A ball nut sends its 4.762 mm balls back through a U-shaped tube outside its body. Design half of that tube, split in the plane of the U; two identical pieces must close into one tube. Yearly need: 12,000.

Heights count from the screw's axis. The legs drop into two parallel 7.1 mm holes, 65.4 mm apart. Each hole has a step at height 11 and goes on at 5.2 mm. A clamp presses on the middle of the run with about 400 N; its round saddle fits a 7.02 mm tube centred at height 27.5.

Balls arrive at height 5.2, at 28° to the leg and about 1 m/s, and must be lifted off the screw. Below the steps the holes open towards the screw, on opposite faces of the U. There the screw leaves 3 mm of room from the leg's axis at height 6.3, widening upwards at 33°. Travel reverses.

Balls strike this part at every pass, yet it has to be drawn round two tight bends. Soft DC01 drawing strip, 0.91 mm thick, allows the pressing, and carbonitriding then gives it a hard skin. At 12,000 a year a press tool is justified.

The half-round channel has a 5.2 mm bore, 1.09 balls, so the balls stay in single file without jamming. The bends have a 6.5 mm centre-line radius. The 7.02 mm outside slips into the 7.1 mm holes, and the cut feet stand on the steps.

One leg carries a tongue that goes 4.7 mm below the step to get under the ball. It narrows from 2.8 to 1.5 mm, with rounded roots. Its back is ground at 33° to clear the screw, which leaves the tip only 0.2 mm thick, the spot to watch in testing. With one tongue on each half, two identical pieces serve both directions of travel.

The model, in build123d:

```python
"""Return tube half. Half a return tube, split along its length; two alike make a tube with a pickup tongue at each end."""

from math import hypot, radians, sin
from build123d import *

BALL_CIRCLE = 30.5
LEAD = 36
PICKUP_ANGLE = 20  # past the tangent, at each end of a turn and a half
LEG_SHIFT = 0.4  # the legs stand this far on along the lead, so that the ball clears the edge of the screw's groove
SEAT_X = 11
TUBE_BORE, TUBE_WALL, BEND_R, RUN_X = 5.2, 0.91, 6.5, 27.5
TONGUE_L, TONGUE_ROOT, TONGUE_TIP, TONGUE_R = 4.7, 2.8, 1.5, 0.5  # it reaches under the ball
TONGUE_LAND, TONGUE_BEVEL = 0.2, 33  # its back is ground to clear the screw's groove by 0.2
BALL_R = BALL_CIRCLE / 2
TUBE_D = TUBE_BORE + 2 * TUBE_WALL
WRAP = 270 + PICKUP_ANGLE  # from the middle of a circuit to each tube end
LEG_Y = BALL_R * sin(radians(WRAP))
LEG_Z = LEAD * WRAP / 360 + LEG_SHIFT
HALF_SPAN, TIP_X = hypot(LEG_Y, LEG_Z), SEAT_X - TONGUE_L


def tube_path(foot):
    """The tube's centre line, a U that stands on y = foot."""
    return FilletPolyline((HALF_SPAN, foot), (HALF_SPAN, RUN_X), (-HALF_SPAN, RUN_X), (-HALF_SPAN, foot), radius=BEND_R)


path = tube_path(TIP_X)
with BuildPart() as half:
    with BuildSketch(Plane((HALF_SPAN, TIP_X, 0), x_dir=(1, 0, 0), z_dir=(0, -1, 0))):
        Circle(TUBE_D / 2)
        Circle(TUBE_BORE / 2, mode=Mode.SUBTRACT)
        split(bisect_by=Plane.XZ, keep=Keep.BOTTOM)
    sweep(path=path)
    with BuildSketch() as trim:
        with Locations((0, SEAT_X)):
            Rectangle(2 * (HALF_SPAN + TUBE_D), 2 * TONGUE_L, align=(Align.CENTER, Align.MAX))
        with Locations((HALF_SPAN, 0)):
            Polygon((-TONGUE_TIP / 2, TIP_X), (TONGUE_TIP / 2, TIP_X), (TONGUE_ROOT / 2, SEAT_X), (-TONGUE_ROOT / 2, SEAT_X), align=None, mode=Mode.SUBTRACT)
        fillet([v for v in trim.vertices() if abs(v.X - HALF_SPAN) < TONGUE_ROOT], TONGUE_R)
    extrude(amount=TUBE_D, mode=Mode.SUBTRACT)
    split(bisect_by=Plane((0, TIP_X, TUBE_BORE / 2 + TONGUE_LAND)).rotated((TONGUE_BEVEL, 0, 0)), keep=Keep.BOTTOM)

result = half.part
```
